This plate joins a robot's arm to its slewing ring; 30 a year, used outdoors. The datum is the turret's axis, y to the rear.

Below lies a flat 370 mm disc, 9.53 mm thick, on the ring. The plate is screwed through it to the ring, which has twelve M10 threads on a 232 mm circle (first at 15 degrees) and two 8 mm dowels at x = ±116. A slip ring of 56 mm drops through the middle and takes four M5 screws on 88 mm.

Above stand four cheeks, 15.88 mm thick, at x = ±134.5 and ±205.5, from y = -163 to 62. They have M8 threads at y = -150, -90, -32, 32 and 50, and take 8 mm dowels at y = 0 and -120. Two clevises at x = ±35.5, y = -194 to -146, have M8 threads at -184 and -156 and a dowel at -170.

The arm tips the plate with 1.7 kN·m, and an actuator pushes on the clevises with 16 kN.

Everything the arm does passes through this plate, and the cheeks must stay in line for their pins. So it is one piece of 15.88 mm 6061-T6, routed, with its dowel holes reamed.

The 24 M8 screws come up from below in counterbores 14 mm wide and 8.5 mm deep. Their heads must be sunk, because half of them lie over the disc, and 7.4 mm of metal stays under each head.

Ten 8 mm dowel holes are tight here, so dowels rather than screw clearance place the cheeks and clevises. The ring's own two dowels get a hole and a slot: the hole locates, and the slot only stops rotation, with 1 mm of room each way for error in their spacing.

The outline follows its loads. It is 433 mm wide at the cheeks, runs forward to y = -195 under the clevises, and back to y = 132 to surround the rear ring screws.

The part in CadQuery (millimetres):

```python
"""Turret base."""

from math import cos, radians, sin
import cadquery as cq

T6 = 6.35
T16 = 15.88
T38 = 38.1
CLEAR = {3: 3.4, 4: 4.5, 5: 5.5, 6: 6.6, 8: 9, 10: 11}
COUNTERBORE = {6: (11, 6.5), 8: (14, 8.5)}
LEAD_IN = 0.5
DOWEL_D = 8
DOWEL_PLAY, DOWEL_FLOAT = 0.03, 1  # dowels are tight in one piece; play in the other's hole and across its slot, and room each way along the slot
DOWEL_SEAT = DOWEL_D + DOWEL_PLAY
SIDES = (1, -1)


def circle_of(count, diameter, start=0, at=(0, 0)):
    turns = [radians(start + 360 * k / count) for k in range(count)]
    return [(at[0] + diameter / 2 * cos(t), at[1] + diameter / 2 * sin(t)) for t in turns]


def grid(firsts, seconds):
    return [(a, b) for a in firsts for b in seconds]


def both(*sizes):
    return [side * size for size in sizes for side in SIDES]


INNER_CIRCLE = 232
INNER_BOLTS = circle_of(12, INNER_CIRCLE, 15)
BASE_FRONT = -195
BASE_REAR = 132
RAM_FOOT = (-170, 515)
RAM_X = 170
CHEEK_FRONT = -163
CHEEK_REAR = 62
CHEEK_SCREW_Y = (-150, -90, -32, 32, 50)
CLEVIS_SCREW_Y = (-184, -156)
CHEEK_DOWEL_Y = (0, -120)
INNER_DOWELS = circle_of(2, INNER_CIRCLE)
SLIP_D = 56
SLIP_SCREWS = circle_of(4, 88)
BEAM_GAP = T38
BEAM_W = BEAM_GAP + 2 * T6
BUSH_FLANGE = 2
FORK_GAP = BEAM_W + 2 * BUSH_FLANGE + 0.4
FORK_W = FORK_GAP + 2 * T16

FORK_X = both(FORK_GAP / 2 + T16 / 2)
CHEEK_X = [x + dx for x, dx in grid(both(RAM_X), FORK_X)]
BASE_SCREWS = grid(CHEEK_X, CHEEK_SCREW_Y) + grid(FORK_X, CLEVIS_SCREW_Y)
BASE_DOWELS = grid(CHEEK_X, CHEEK_DOWEL_Y) + grid(FORK_X, RAM_FOOT[:1])

# corners (x, y) and their radii
wide = RAM_X + FORK_W / 2 + 3
half = [(FORK_W / 2 + 7, BASE_FRONT, 6), (FORK_W / 2 + 35, CHEEK_FRONT, 20), (wide, CHEEK_FRONT, 3),
        (wide, CHEEK_REAR + 3, 6), (120, CHEEK_REAR + 3, 20), (75, BASE_REAR, 60)]
corners = half + [(-x, y, r) for x, y, r in half[::-1]]

base = cq.Workplane("XY").polyline([(x, y) for x, y, r in corners]).close().extrude(T16)
for x, y, r in corners:
    base = base.edges("|Z").edges(cq.selectors.NearestToPointSelector((x, y, T16 / 2))).fillet(r)

# The hole locates, and the slot, which points at it, only clocks.
hole, slot = INNER_DOWELS
counterbore_d, counterbore_depth = COUNTERBORE[8]

# Holes of 5 mm are tapped M5; those of 8 mm are reamed for dowels.
base = (
    base.faces(">Z").workplane(origin=(0, 0, 0))
    .hole(SLIP_D + 0.4)
    .pushPoints(INNER_BOLTS).hole(CLEAR[10])
    .pushPoints(SLIP_SCREWS).hole(5)
    .pushPoints(BASE_SCREWS).hole(CLEAR[8])
    .pushPoints(BASE_DOWELS).hole(DOWEL_D)
    .pushPoints([hole]).hole(DOWEL_SEAT)
    .pushPoints([slot]).slot2D(2 * DOWEL_FLOAT + DOWEL_SEAT, DOWEL_SEAT).cutThruAll()
)

# counterbores and the dowel's lead-in, on the underside
base = (
    base.copyWorkplane(cq.Workplane("XY"))
    .pushPoints(BASE_SCREWS).circle(counterbore_d / 2).cutBlind(counterbore_depth)
    .faces("<Z").edges(cq.selectors.NearestToPointSelector((hole[0], hole[1], 0)))
    .chamfer(LEAD_IN)
)

result = base
```
